Behind a mini centrifuge's front wall slides a part (20,000 a year) that frees the lid and starts the drive only with it caught. Out from the rotor's axis and up from the bench, a finger pushes it 3.3 mm through a 31.5 x 7.5 mm opening 79.5 mm out and 18.5 up, and through half-round windows of 5 mm radius, 19 mm either side and 33.8 up, it must catch a lid wall from 71.8 to 73.8 mm out whose falling rim pushes it back. At 36 mm up, two 5.5 mm springs 24 mm either side push it forward with 4.7 to 7.2 N, and a sprung 3 mm plunger, moved 2.8 mm by the lid, works a 20 x 10 mm switch that needs 2.1 mm; rails 13 mm up and ribs 41.1 mm up guide it, within 56 mm of width, at 4 to 40 °C.

The drive may run only once the lid is caught, so hooks and switch ride on one part. The hooks reach 73.6 mm out, 1.8 mm into the lid's wall. While the rim holds them back, at most 1.2 mm of the plunger's 2.8 mm reaches the switch, which needs 2.1.

Button, hooks and switch shelf are one polycarbonate moulding, so nothing needs adjusting. They stand on a 2 mm yoke, 54 x 28 mm. The hooks' fronts slope at 25 degrees for the rim to push them back.

The spring pegs lie level with the hooks, so the lid doesn't tilt the latch. The finger does, as it pushes 17.5 mm lower: 7.2 x 17.5 = 126 N mm. Two 9 mm runners and the 23 mm shelf take that.

A cup holds the plunger's spring. Its mouth stops the plunger after 2.85 mm; any further push moves the latch too and spares the switch.

The model, in build123d:

```python
"""Latch. Button and both hooks on one yoke, whose front lies on y = 0, 61 mm out from the rotor's axis. Out is -y and the bench is z = 0; the constants in _Y count from the rotor's axis."""

import math
from build123d import *

SIDES = (-1, 1)


def tan(angle):
    return math.tan(math.radians(angle))


WALL, RIB, PLAY, DRAFT = 2, 1.3, 0.25, 0.6
SKIRT = (80.5, 78.8)
HOOK_X, HOOK_R, WINDOW_Z = 19, 5, 33.8  # the two half-round windows
WINDOW_H = 4.4
BUTTON_W, BUTTON_H, BUTTON_R, BUTTON_Z = 31, 7, 2, 18.5
BUTTON_Y = -83
BUTTON_BULGE_R = 45
HOOK_TIP_R = 73.6
HOOK_SLOPE = 25
YOKE_Y = -61
YOKE_W = 54
YOKE_Z = 13
YOKE_TOP = 41
RUNNER_X, RUNNER_W, RUNNER_L, SHELF_W, SHELF_L = 19.5, 5, 9, 39.2, 23
PLUNGER_Z = WINDOW_Z + WINDOW_H / 2
SPRING_X = 24
SPRING_Z = PLUNGER_Z
SPRING_D = 5.5
SPRING_WIRE = 0.5
PEG_L = 7.5
TAIL_D = 3
PLUNGER_STROKE = 2.85
EAR_Y = -67.2
EAR_T = 1.6
RETURN_D = 4.6
RETURN_L = 10
CUP_MOUTH, CUP_FLOOR = (EAR_Y + EAR_T + gap - YOKE_Y for gap in (PLUNGER_STROKE, RETURN_L))
SWITCH_PITCH = 9.5
SWITCH_T = 6.4
SWITCH_AT, SWITCH_BOSS_TOP = (7.2, -39.25, PLUNGER_Z + SWITCH_T / 2), YOKE_TOP + 3.5
SWITCH_SCREWS = [(SWITCH_AT[0] + side * SWITCH_PITCH / 2, SWITCH_AT[1] - YOKE_Y, SWITCH_BOSS_TOP) for side in SIDES]


def post(d, height):
    """A drafted boss or core pin, d across at its tip on z = 0; its root lies at z = height."""
    return Solid.make_cone(d / 2, d / 2 + abs(height) * tan(DRAFT), abs(height), Plane(origin=(0, 0, 0), z_dir=(0, 0, height)))


def rib(length, width, height):
    """A drafted rib, length by width at its tip on z = 0; its root lies at z = height."""
    lean, root = abs(height) * tan(DRAFT), Plane(origin=(0, 0, height), x_dir=(1, 0, 0), z_dir=(0, math.copysign(1, height), 0))
    wedge = Solid.make_wedge(length + 2 * lean, abs(height), width + 2 * lean, lean, lean, length + lean, width + lean)
    return root * Pos(-length / 2 - lean, 0, -width / 2 - lean) * wedge


def turned(*profile):
    """A solid of revolution about z from (radius, z) corners; a third number rounds its corner."""
    with BuildPart() as body:
        with BuildSketch(Plane.XZ) as section:
            Polygon(*[corner[:2] for corner in profile], align=None)
            for r, z, radius in (corner for corner in profile if len(corner) == 3):
                fillet(section.vertices().sort_by_distance((r, z, 0))[0], radius)
        revolve(axis=Axis.Z)
    return body.part


def cup_bore():
    """Seats the plunger's spring in the latch and guides the plunger's tail."""
    with BuildPart() as bore, Locations(Location((0, CUP_FLOOR, PLUNGER_Z), (90, 0, 0))):
        add(post(RETURN_D + 2 * PLAY, RETURN_L))
        Cylinder(TAIL_D / 2 + PLAY, 2 * WALL)
    return bore.part


def switch_pilots():
    with BuildPart() as pilots, Locations([(x, y, YOKE_TOP - WALL) for x, y, _ in SWITCH_SCREWS]):
        add(post(1.7, 8))
    return pilots.part


length, rear = YOKE_Y - BUTTON_Y, Plane.XZ.offset(-WALL)
bulge = Pos(0, BUTTON_BULGE_R - length, BUTTON_Z)
with BuildPart() as button:
    with BuildSketch(Plane.XZ), Locations((0, BUTTON_Z)):
        RectangleRounded(BUTTON_W + 0.35, BUTTON_H + 0.35, BUTTON_R + 0.2)
    extrude(amount=length + 1, taper=DRAFT)
    with Locations(bulge):
        Cylinder(BUTTON_BULGE_R, 2 * BUTTON_H, mode=Mode.INTERSECT)
    fillet(button.faces().sort_by(Axis.Y)[0].edges(), 0.8)
with BuildPart() as hollows:
    with BuildSketch(rear), Locations([(side * (BUTTON_W - 2) / 4, BUTTON_Z) for side in SIDES]):
        RectangleRounded(BUTTON_W / 2 - 2.4, BUTTON_H - 3, 0.8)
    extrude(amount=length + WALL, taper=DRAFT)
    with Locations(bulge):
        Cylinder(BUTTON_BULGE_R - WALL, 2 * BUTTON_H, mode=Mode.INTERSECT)
with BuildPart() as hooks:
    with Locations([Location((side * HOOK_X, -12, WINDOW_Z), (-90, 0, 0)) for side in SIDES]):
        add(post(2 * (HOOK_R - PLAY) - 0.4, 12))
    split(bisect_by=Plane.XY.rotated((-DRAFT, 0, 0)).move(Pos(0, 0, WINDOW_Z + PLAY - 0.05)))
    with Locations((0, -YOKE_Y, WINDOW_Z)):  # the slope on which the lid's rim pushes them back
        add(turned((HOOK_TIP_R, -1), (HOOK_TIP_R, 0.9), (HOOK_TIP_R - (HOOK_R + 0.1) * tan(HOOK_SLOPE), HOOK_R + 1), (SKIRT[0], HOOK_R + 1), (SKIRT[0], -1)), mode=Mode.SUBTRACT)
with BuildPart() as latch:
    with BuildSketch(rear):
        with Locations((0, (YOKE_Z + YOKE_TOP) / 2)):
            RectangleRounded(YOKE_W, YOKE_TOP - YOKE_Z, 2)
    extrude(amount=WALL)
    add([button.part, hooks.part])
    with Locations([Location((side * RUNNER_X, WALL + RUNNER_L, YOKE_Z + WALL / 2), (90, 0, 0)) for side in SIDES]):  # runners
        add(rib(RUNNER_W, WALL - 2 * RUNNER_L * tan(DRAFT), RUNNER_L))
    with Locations(Location((0, WALL + SHELF_L, YOKE_TOP - WALL / 2), (90, 0, 0))):  # the shelf guides the latch and carries the switch
        add(rib(SHELF_W - 2 * SHELF_L * tan(DRAFT), WALL - 2 * SHELF_L * tan(DRAFT), SHELF_L))
    with Locations(SWITCH_SCREWS):
        add(post(4.8, YOKE_TOP - 1 - SWITCH_BOSS_TOP))
    with Locations([Location((side * SPRING_X, WALL + PEG_L, SPRING_Z), (90, 0, 0)) for side in SIDES]):  # spring pegs
        add(post(SPRING_D - 2 * SPRING_WIRE - 0.8, PEG_L))
    for end in (CUP_MOUTH, CUP_FLOOR + RIB):  # the cup's mouth is the plunger's inner stop
        with Locations(Location((0, end, PLUNGER_Z), (90, 0, 0))):
            add(post(RETURN_D + 2 * (PLAY + RIB), end))
    add([hollows.part, cup_bore(), switch_pilots()], mode=Mode.SUBTRACT)
    with BuildSketch(rear), Locations([(side * HOOK_X, WINDOW_Z + 2.2) for side in SIDES]):
        SlotOverall(4, 1.6)
    extrude(amount=WALL + 4.5, taper=DRAFT, mode=Mode.SUBTRACT)

result = latch.part
```
